- Carries the rotor of an eight-pole motor and drives a pinion at its nose.
- Datum: the front face of the rotor core, z toward the tail.
- Core: 52 mm bore, 175 long, shrunk on. The whole rotor weighs about 25 kg.
- Bearings 40 x 80 x 18, at z = -86 to -68 (located) and 222 to 240 (floating in its housing). Each is held by a circlip.
- Pinion: shank 20.035 in diameter and 40 long, shrunk into the nose at z = -105. It has a flat for an M6 set screw at z = -96. Its helical teeth, on a pitch circle of 28.7 mm, mesh about z = -124.5.
- Tail: a 35 mm seat for an optional backstop, from z = 246 to 267. It lies in a 70 mm bore as far as z = 263; only its end enters a 38 mm pocket.
- 700 rpm, 32 N m, peaks of about 65. The air gap is only 0.5 mm.
- Oil-wetted; 600 a year.

Torque hardly loads this shaft: at the front circlip groove, 37.5 across with a 20 mm bore, 32 N m makes 3.4 MPa. The overhung pinion loads it more: its teeth push sideways with 2.4 kN, which bends the same groove with about 20 MPa, and 40 at the peaks. Even tripled by the groove's sharp corners, that stays under the 200 MPa or so that C45 bears in rotating bending. Stiffness matters more. Even at 40 mm throughout, 25 kg on a 308 mm span sags less than 0.01 mm, and the pinion's push bows the shaft by about 0.03, or 0.05 at the peaks, small against the gap. The real shaft, 50 mm or more between its bearings, bows less than half as much. Plain C45, turned and ground, is enough.

A 56 mm collar stops the core, and the seat is 52.05 for the shrink fit. Reliefs at the ground shoulders let the wheel run out and the parts seat flat.

The nose has a ground socket 44 deep, 4 more than the shank, with a wider groove at its end for the grinding wheel. A 3 mm radial hole lets trapped air out as the pinion goes in. A radial M6 thread meets the pinion's flat. The pinion swells the front bearing's seat, so the seats are ground after it is fitted.

The part in build123d (millimetres):

```python
"""Rotor shaft. z = 0 is the collar that the core is pushed against."""

from math import radians, tan
from build123d import *

PRESS = 0.05
EDGE = 1
SEAT = 0.01
UNDERCUT = (0.8, 0.3, 2.5, 15)  # DIN 509 E at ground shoulders: radius, depth, width, ramp
CORE_UNDERCUT = (0.4, 0.5, 3, 15)  # under the sharp edge of the rotor's sheets
CENTRE_D = 6.7  # 60 degree centre holes
ROTOR_BEARING = (40, 80, 18)  # 6208-2RS
SHAFT_CLIP = {40: (1.75, 37.5, 1.85, 6, 4.4, 2.5, 5.6), 50: (2, 47, 2.15, 6.9, 5.1, 2.5, 6.3), 60: (2, 57, 2.15, 7.4, 5.8, 2.5, 6.3)}
INPUT_SHANK_D = 20
INPUT_SHANK_L = 40
INPUT_SCREW_X = -99
SOCKET_L, SOCKET_DRILL, SOCKET_RELIEF = INPUT_SHANK_L + 4, INPUT_SHANK_D - 2, (21, 5)  # in the rotor shaft; diameter and width of the wheel's run-out
SOCKET_VENT_D, SOCKET_VENT_X = 3, -67  # lets the air out ahead of the shank
GEAR_FACE_X = -84
FLANGE_T = 13
MOTOR_X = (GEAR_FACE_X + FLANGE_T, 268)
CORE_X = -3
CORE_L = 175
ROTOR_SEAT_D, ROTOR_COLLAR_D, ROTOR_SHOULDER_D, BACKSTOP_SEAT_D, ROTOR_X = 52, 56, 50, 35, (-108, 264)
FRONT_BEARING_X = MOTOR_X[0] - ROTOR_BEARING[2]
REAR_BEARING_X = 219
UP = (Align.CENTER, Align.CENTER, Align.MIN)
CUT = Mode.SUBTRACT
OUTWARD = Rot(0, 90, 0)  # lays a piece's z along the radius


def outline(*corners, plane=Plane.XZ, zero=0):
    """A closed outline through (r, z) corners, with z counted from zero. A third number rounds the corner, or chamfers it if negative."""
    with BuildSketch(plane) as sketch:
        with BuildLine():
            Polyline(*[(c[0], c[1] - zero) for c in corners], close=True)
        make_face()
        for r, z, size in (c for c in corners if len(c) == 3):
            corner = sketch.vertices().sort_by_distance((r, z - zero, 0))[0]
            fillet(corner, size) if size > 0 else chamfer(corner, -size)
    return sketch.sketch


def groove(d, floor_d, z0, z1):
    """The corners of a square groove, for an outline that runs from z0 to z1."""
    return (d / 2, z0), (floor_d / 2, z0), (floor_d / 2, z1), (d / 2, z1)


def shaft_clip_groove(d, z):
    """DIN 471 groove that starts at z."""
    _, floor_d, width, *_ = SHAFT_CLIP[round(d)]
    return groove(d, floor_d, z, z + width)


def undercut(d, z, side, size=UNDERCUT):
    """The corners, in rising z, of the relief between a shoulder at z and the ground seat on that side of it."""
    radius, depth, width, ramp = size
    return [(d / 2 - depth, z, radius), (d / 2 - depth, z + side * (width - depth / tan(radians(ramp)))), (d / 2, z + side * width)][::side]


def centre_hole(z, side, d=CENTRE_D):
    """The corners, in the order of the outline, of the centre hole in a shaft that lies on that side of z."""
    return [(0, z + side * d / 2 / tan(radians(30))), (d / 2, z)][::side]


def rotor_shaft_section():
    (nose, tail), d, seat_d = ROTOR_X, ROTOR_BEARING[0] + SEAT, ROTOR_SEAT_D + PRESS
    front, rear, socket_r, floor = FRONT_BEARING_X + ROTOR_BEARING[2], REAR_BEARING_X + ROTOR_BEARING[2], INPUT_SHANK_D / 2, nose + SOCKET_L
    return outline((0, floor + 0.3 * SOCKET_DRILL), (SOCKET_DRILL / 2, floor), *groove(INPUT_SHANK_D, SOCKET_RELIEF[0], floor, floor - SOCKET_RELIEF[1])[1:],
                   (socket_r, nose, -EDGE), (d / 2, nose, -EDGE),
                   *shaft_clip_groove(d, FRONT_BEARING_X - SHAFT_CLIP[ROTOR_BEARING[0]][2]), *undercut(d, front, -1),
                   (ROTOR_SHOULDER_D / 2, front), (ROTOR_SHOULDER_D / 2, front + 6), (ROTOR_COLLAR_D / 2, front + 9), (ROTOR_COLLAR_D / 2, CORE_X), *undercut(seat_d, CORE_X, 1, CORE_UNDERCUT),
                   (seat_d / 2, CORE_X + CORE_L), (ROTOR_SHOULDER_D / 2, CORE_X + CORE_L + 4), (ROTOR_SHOULDER_D / 2, REAR_BEARING_X, -EDGE), *undercut(d, REAR_BEARING_X, 1),
                   *shaft_clip_groove(d, rear), (d / 2, rear + 6, -EDGE), (BACKSTOP_SEAT_D / 2, rear + 6, 0.8), (BACKSTOP_SEAT_D / 2, tail, -EDGE), *centre_hole(tail, -1), zero=CORE_X)


with BuildPart() as shaft:
    revolve(rotor_shaft_section(), Axis.Z)
    with Locations(Pos(0, 0, INPUT_SCREW_X - CORE_X) * OUTWARD):
        Cylinder(6 / 2, ROTOR_BEARING[0], align=UP, mode=CUT)
    with Locations(Pos(0, 0, SOCKET_VENT_X - CORE_X) * OUTWARD):
        Cylinder(SOCKET_VENT_D / 2, ROTOR_SHOULDER_D, align=UP, mode=CUT)

result = shaft.part
```
